This bar joins the drive socket of a sausage stuffer's crank to its rotating grip.

- Socket: a 10 mm hole, 8 mm deep, on the shaft's axis. The joint there is permanent.
- Grip axis: parallel to the shaft's, 160 mm from it.
- Grip: 67 mm long, 10.3 mm bore. Its outer end lies 4 mm beyond the bar's end. An M5 x 12 screw holds it, through a 4 mm spacer and a 1 mm washer.
- Measured from the bar's inner end, a second shaft reaches 4 mm outward, 40 mm off the axis. The arm sweeps past it.
- Worst load: 100 N on the middle of the grip, across the arm.
- Washed with the machine. 3,000 a year.

The worst section is at the socket's mouth. With the grip's middle 142 mm from the bar's inner end, the bending moment is 100 × 134 = 13.4 N m, together with 16 N m of torque. In a 10 mm round bar that makes about 197 MPa combined. Annealed 304 would be near its yield, so I use cold-drawn 304 with 350 MPa, and weld it by laser so that it stays hard.

One bar with two bends needs no other joint. The bend radius is 20 mm, twice the diameter. The first leg runs out to 42 mm, which carries the arm well past the second shaft. The arm leans outward, 75° to the shaft's axis, and the bar ends at 172 mm.

The last straight is 72 mm long, so the 67 mm grip turns clear of the bend. The end is drilled 13 mm and tapped M5 for 10 mm; the screw enters 7 mm.

The part in CadQuery (millimetres):

```python
"""Crank bar."""

from math import cos, radians, sin, tan
import cadquery as cq

BAR_D = 10
BAR_REACH = 42
BAR_L = 172
BAR_ANGLE = 75
BAR_BEND = 20
CRANK_R = 160
BAR_THREAD = 5
BAR_DRILL = 13


def blind_hole(d, depth, core):
    """A drilled or tapped hole from z = 0 down, ending in the point of its core drill."""
    return (
        cq.Workplane("XZ")
        .polyline([(0, 0), (0, -depth - 0.3 * core), (core / 2, -depth), (d / 2, -depth), (d / 2, 0)])
        .close()
        .revolve(360, (0, 0, 0), (0, 1, 0))
    )


# each bend starts and ends this far from its corner
setback = BAR_BEND * tan(radians(BAR_ANGLE / 2))
dx = setback * cos(radians(BAR_ANGLE))
dz = setback * sin(radians(BAR_ANGLE))
foot = BAR_REACH + CRANK_R / tan(radians(BAR_ANGLE))

path = (
    cq.Workplane("XZ")
    .moveTo(0, 0)
    .lineTo(BAR_REACH - setback, 0)
    .tangentArcPoint((BAR_REACH + dx, -dz), relative=False)
    .lineTo(foot - dx, -CRANK_R + dz)
    .tangentArcPoint((foot + setback, -CRANK_R), relative=False)
    .lineTo(BAR_L, -CRANK_R)
    .wire()
)

bar = cq.Workplane("YZ").circle(BAR_D / 2).sweep(path)
bar = bar.cut(
    blind_hole(BAR_THREAD, BAR_DRILL, 4.2)
    .rotate((0, 0, 0), (0, 1, 0), 90)
    .translate((BAR_L, 0, -CRANK_R))
)

result = bar
```
